- Body of a hand-cranked coil winder. It carries three shafts and a turn counter, and takes M6 bolts into a wooden bench.
- Datum: bench surface, spindle's vertical plane, mid-width.
- Parallel 9.95 mm shafts, each carried on both sides: spindle 162 mm high; middle shaft 146.9 high, 24.2 behind; crank shaft 100.4 high, 14.3 behind.
- The spindle's thrust faces are 93.3 mm apart.
- The crank shaft has a 7 mm neck, 4.15 wide, 36.5 from mid-width towards the spindle's free end, to hold it endways.
- The counter is 80 mm wide, from 82.2 to 139.9 high; its flat back is 8 in front, with one M3 nut at 120.
- Loads: 100 N sideways on the spindle, 201.5 from mid-width; 150 N on the crank, up to 154 high.
- Whole machine: at most 4 kg and 200 mm high.
- Indoors, sometimes damp.
- Patterns open in two halves, without cores.
- 5,000 a year.

Three shafts must stay parallel at gear centres of 28.5 and 47.5 mm, so one grey iron sand casting holds all six bores, machined together. The shafts run directly in the iron, oiled through five holes. Each bearing is about 21 mm long. The knock puts 100 × 237 / 71 = 334 N on the nearer one, or 1.6 MPa.

A solid column 80 × 40 × 172 mm would weigh 4 kg alone. This one is a channel open at the back, with a 5 mm web behind the counter. With 1.2° of draft from a lengthwise parting it needs no core.

The counter's seat is milled between a step at 82 mm and a ledge at 140 mm, which stop the counter turning on its single screw. A tapped M4 hole meets the crank shaft's neck.

Three bench bolts pass through an 11 mm toe. A forward push on the crank pulls them with about 150 × 154 / 15.7 = 1.5 kN together, so the toe is thicker than the 7 mm foot.

CAD program (build123d, mm):

```python
"""Frame."""

from math import cos, radians, sin, tan
from build123d import *

def polar(r, angle, at=(0, 0)):
    return at[0] + r * cos(radians(angle)), at[1] + r * sin(radians(angle))


MODULE = 1
PINION_Z = 19
WHEEL_Z = 38
CRANK_Z = 76
TO_LAY = 212
TO_CRANK = 282
SPINDLE = (0, 162)
LAY = polar(MODULE * (PINION_Z + WHEEL_Z) / 2, TO_LAY, SPINDLE)
CRANK = polar(MODULE * (PINION_Z + CRANK_Z) / 2, TO_CRANK, LAY)
PARTING, DRAFT, STOCK = 9, 1.2, 2
FACE, COLUMN, CHANNEL, CHEEK = 46.5, 40, 34, 24.7  # half widths
HEIGHT, FRONT, WEB, BOSS_R = 179, 15, 3, 10.3
BACK_EDGE = [(-6, 176.5, 30), (-27, 155, 2), (-23, 100, 200), (-27, 42, 90), (-46, 1)]  # y, z, radius: over the cheeks and down the ribs
FOOT_W, FOOT_BACK, FOOT_FRONT, FOOT_T, FOOT_R = 94, -54, 31, 7, 12
SEAT, SEAT_LOW, LEDGE = 8, 82, 140  # milled seat of the counter
TOE_W, TOE_FRONT, TOE_T, TOE_R = 75, 43, 11, 8  # the bolting flange ahead of the column
BENCH_D, BENCH_SPOT, BENCH_SEAT, BENCH_HOLES = 6.6, 13, 9, [(-27, 25), (0, 32), (27, 25)]  # spot-faced for M6 bolts and washers
OIL_D, OIL_AT, OIL_HOLES = 4.5, 110, [(SPINDLE, 33.5), (LAY, 35)]
KEEPER_X, KEEPER_SEAT, SPOT_D = 36.5, 9.5, 9  # a locked screw keeps the crank shaft in by a groove
MOUNT_Z = 120
M3_CLEAR = 3.4
M4 = 4
MOUNT_Y, MOUNT_SPOT = WEB + 1, 7  # spot face for the counter screw
BORE = 10
UP = (Align.CENTER, Align.CENTER, Align.MIN)
DOWN = (Align.CENTER, Align.CENTER, Align.MAX)


def outline(*corners):
    """A polygon; a corner (x, y, r) is rounded."""
    with BuildSketch() as sketch:
        Polygon(*[c[:2] for c in corners], align=None)
        for x, y, r in (c for c in corners if len(c) == 3):
            fillet(sketch.vertices().sort_by_distance((x, y, 0))[0], r)
    return sketch.sketch


def prism(shape, plane, start, end):
    """A sketch extruded between two distances from a plane."""
    with BuildPart() as part:
        with BuildSketch(plane.offset(start)):
            add(shape)
        extrude(amount=end - start)
    return part.part


def radial(z, angle=0, r=0):
    """A place on a round piece whose z axis points outward."""
    return Rot(0, 0, angle) * Pos(r, 0, z) * Rot(0, 90, 0)


def taper(y):
    """What the draft takes off a face of the frame at y."""
    return abs(y - PARTING) * tan(radians(DRAFT))


def plan(half, back, front, *r):
    """A drafted outline of the frame from above."""
    side = [(half - taper(back), back, *r), (half, PARTING, 100), (half - taper(front), front, *r)]
    return outline(*side, *[(-c[0], *c[1:]) for c in side[::-1]])


def pocket(half, r, *corners):
    """A hollow in the frame's back: a side outline between drafted walls."""
    wide = half + taper(FOOT_BACK)
    with BuildPart() as part:
        add(prism(outline(*corners), Plane.YZ, -FACE, FACE))
        add(prism(outline((wide, FOOT_BACK), (half, PARTING), (-half, PARTING), (-wide, FOOT_BACK)), Plane.XY, -10, 200), mode=Mode.INTERSECT)
        walls = part.faces().sort_by(Axis.X)
        fillet([e for e in walls[0].edges() + walls[-1].edges() if e.center().Y > FOOT_BACK + 1], r)
    return part.part


def boss(low, high):
    """A bearing boss round one or two shafts, run out to the parting."""
    top, bottom = polar(BOSS_R, 90 + DRAFT, high), polar(BOSS_R, 270 - DRAFT, low)
    with BuildSketch() as sketch:
        with BuildLine():
            front, under, over = PARTING + 0.2, bottom[1] - taper(bottom[0]), top[1] + taper(top[0])
            Line(bottom, (front, under))
            SagittaArc((front, over), (front, under), (over - under) / 60)
            Line((front, over), top)
            if low != high:
                crown = RadiusArc(top, polar(BOSS_R, TO_LAY - 90, high), -BOSS_R)
                top = Line(crown @ 1, polar(BOSS_R, TO_LAY - 90, low)) @ 1
            ThreePointArc(top, polar(BOSS_R, 180, low), bottom)
        make_face()
    return sketch.sketch


def seams(part):
    """The edges that the last feature made, in a fixed order."""
    return part.edges(Select.NEW).sort_by(lambda e: e.center().dot(Vector(1, 2, 3)))


def frame_casting():
    """The frame as cast, with stock on the foot, the boss faces and the counter's seat."""
    deep = PARTING - 0.2
    with BuildPart() as foot:
        add(prism(plan(FOOT_W / 2, FOOT_BACK, FOOT_FRONT, FOOT_R), Plane.XY, -10, 10))
        back, front = FOOT_BACK - 1, FOOT_FRONT + 1
        sole = [(y, taper(y) - STOCK - 1) for y in (back, PARTING, front)]
        add(prism(outline(*sole, (front, FOOT_T - taper(front)), (PARTING, FOOT_T, 40), (back, FOOT_T - taper(back))), Plane.YZ, -FOOT_W, FOOT_W), mode=Mode.INTERSECT)
        fillet([e for e in foot.edges() if e.bounding_box().min.Z > 0 and e.length < FOOT_W - 1], 3)
    with BuildPart() as toe:
        add(prism(plan(TOE_W / 2, FOOT_BACK, TOE_FRONT, TOE_R), Plane.XY, -10, 20))
        add(prism(outline(*[(y, taper(y) - STOCK - 1) for y in (PARTING + 2, TOE_FRONT)], *[(y, TOE_T - taper(y)) for y in (TOE_FRONT, PARTING + 2)]), Plane.YZ, -TOE_W, TOE_W), mode=Mode.INTERSECT)
        fillet([e for e in toe.faces().sort_by(Axis.Z)[-1].edges() if e.center().Y > FRONT], 2)
    with BuildPart() as bosses:
        for shafts in ((LAY, SPINDLE), (CRANK, CRANK)):
            add(prism(boss(*shafts), Plane.YZ, -FOOT_W, FOOT_W))
        add(prism(plan(FACE + STOCK + 0.5, FOOT_BACK, FOOT_FRONT), Plane.XY, 0, HEIGHT), mode=Mode.INTERSECT)
    with BuildPart() as frame:
        add(prism(outline((FRONT, 1), (PARTING + STOCK, SEAT_LOW, 40), (PARTING + STOCK, LEDGE - 3, 3), (FRONT, LEDGE + 1, 3), (FRONT, HEIGHT - taper(FRONT), 2.5),
                          (PARTING - 1.3, HEIGHT, 15), *BACK_EDGE), Plane.YZ, -FACE, FACE))
        add(prism(plan(COLUMN, FOOT_BACK, FOOT_FRONT), Plane.XY, 0, 200), mode=Mode.INTERSECT)
        across = frame.faces().filter_by_position(Axis.X, -1, 1)
        fillet([e for e in across.edges() if abs(e.center().X) > CHANNEL and e.center().Z > 2], 1.8)
        add(pocket(CHANNEL, 4, (FOOT_BACK, -8), (deep, -8, 5), (deep, FOOT_T + 5, 40), (WEB, SEAT_LOW, 40), (WEB, LEDGE + 3, 5), (FOOT_BACK, LEDGE + 3)), mode=Mode.SUBTRACT)
        fillet([e for e in seams(frame) if e.center().Z > 2], 1.5)
        add(foot.part)
        fillet(seams(frame), 3)
        add(toe.part)
        fillet(seams(frame), 2.5)
        add(bosses.part)
        fillet([e for e in seams(frame) if e.center().Y < PARTING], 3)
        add(pocket(CHEEK, 2, (FOOT_BACK, 80), (WEB, 80, 3), (WEB, LEDGE + 3, 3), (deep, LEDGE + 7, 3), (deep, 190, 3), (FOOT_BACK, 190)), mode=Mode.SUBTRACT)
        fillet([e for e in seams(frame) if e.center().Z > LAY[1] + 3 or e.length > 10 and abs(e.center().X) > CHEEK], 1.2)
    return frame.part


def on(axis, x=0, turn=0):
    """Lays a piece's z axis along a shaft."""
    return Plane.YZ.location * Location((*axis, x), (0, 0, turn))


with BuildPart() as frame:
    add(frame_casting())
    Box(200, 200, 10, align=DOWN, mode=Mode.SUBTRACT)
    with Locations((FACE + 5, 0, SEAT_LOW), (-FACE - 5, 0, SEAT_LOW)):
        Box(10, 100, 100, align=UP, mode=Mode.SUBTRACT)
    with Locations((0, SEAT + 10, SEAT_LOW)):
        Box(200, 20, LEDGE - SEAT_LOW, align=UP, mode=Mode.SUBTRACT)
    with Locations(Plane.YZ), Locations(SPINDLE, LAY, CRANK):
        Cylinder(BORE / 2, FOOT_W, mode=Mode.SUBTRACT)
    with Locations(*[on(axis) * radial(side * x, OIL_AT) for axis, x in OIL_HOLES for side in (-1, 1)], on(CRANK) * radial(-KEEPER_X, 180)):
        Cylinder(OIL_D / 2, 20, align=UP, mode=Mode.SUBTRACT)
    with Locations(on(CRANK) * radial(KEEPER_X, 180, KEEPER_SEAT)):
        Cylinder(M4 / 2, KEEPER_SEAT, align=DOWN, mode=Mode.SUBTRACT)
        Cylinder(SPOT_D / 2, 5, align=UP, mode=Mode.SUBTRACT)
    with Locations(Location((0, MOUNT_Y, MOUNT_Z), (90, 0, 0))):
        Cylinder(M3_CLEAR / 2, 20, mode=Mode.SUBTRACT)
        Cylinder(MOUNT_SPOT / 2, 5, align=UP, mode=Mode.SUBTRACT)
    with Locations((0, 0, BENCH_SEAT)), Locations(*BENCH_HOLES):
        Cylinder(BENCH_D / 2, TOE_T, align=DOWN, mode=Mode.SUBTRACT)
        Cylinder(BENCH_SPOT / 2, TOE_T, align=UP, mode=Mode.SUBTRACT)

result = frame.part
```
